Each side rail of a wheelchair's seat is a square steel tube, 30 x 30 x 2 with 3 mm outer corners, and its front end is open. The legrest's socket, a steel block, is welded to the outer side wall there; it runs from 37 mm behind the rail's end to 8 mm ahead of it.

When somebody stands on a footplate, 1,200 N acts 95 mm to the side of the rail's centreline, and the socket tries to push the open end out of square. I need something that stops this and closes the tube for good. It gets painted with the frame. Four a year.

The twist is 1,200 x 95 = 114 N m. A closed 30 x 30 x 2 tube carries that at about 36 MPa, but only while it stays square, and an open end with the load on one wall can lean into a diamond. A plate welded across the end prevents that, because it is stiff in its own plane. A plastic plug would close the hole but not hold the shape.

The plate is 28 x 28 mm, so a 1 mm step of the tube's end shows all round and gives the weld a corner to lie in. Its corners have 2 mm radii, to keep the step even round the tube's own 3 mm corners. At 3 mm it is thicker than the wall it is welded to.

The cap is welded on before the legrest's socket. With the socket in place, the step on the outer side would be the floor of a slot 1 mm wide and 3 mm deep, too narrow to weld properly. On that side the weld is dressed flush with the tube, so that the socket lies flat on the wall.

It is laser-cut from S235 sheet, which welds readily and needs no further work.

The model, in FreeCAD:

```python
"""Rail cap. It keeps the seat rail's end square under the legrest's twist."""

import FreeCAD as App
import Part
from FreeCAD import Vector

BOX = 30
CAP_PLATE_T = 3


def oblong(x0, x1, y0, y1, r, height):
    """An upright block from z = 0, its four vertical edges rounded to r."""
    block = Part.makeBox(x1 - x0, y1 - y0, height, Vector(x0, y0, 0))
    upright = [e for e in block.Edges
               if e.BoundBox.ZLength > height / 2]
    return block.makeFillet(r, upright)


w = BOX / 2 - 1
result = oblong(-w, w, -w, w, 2, CAP_PLATE_T)

Part.show(result)
```
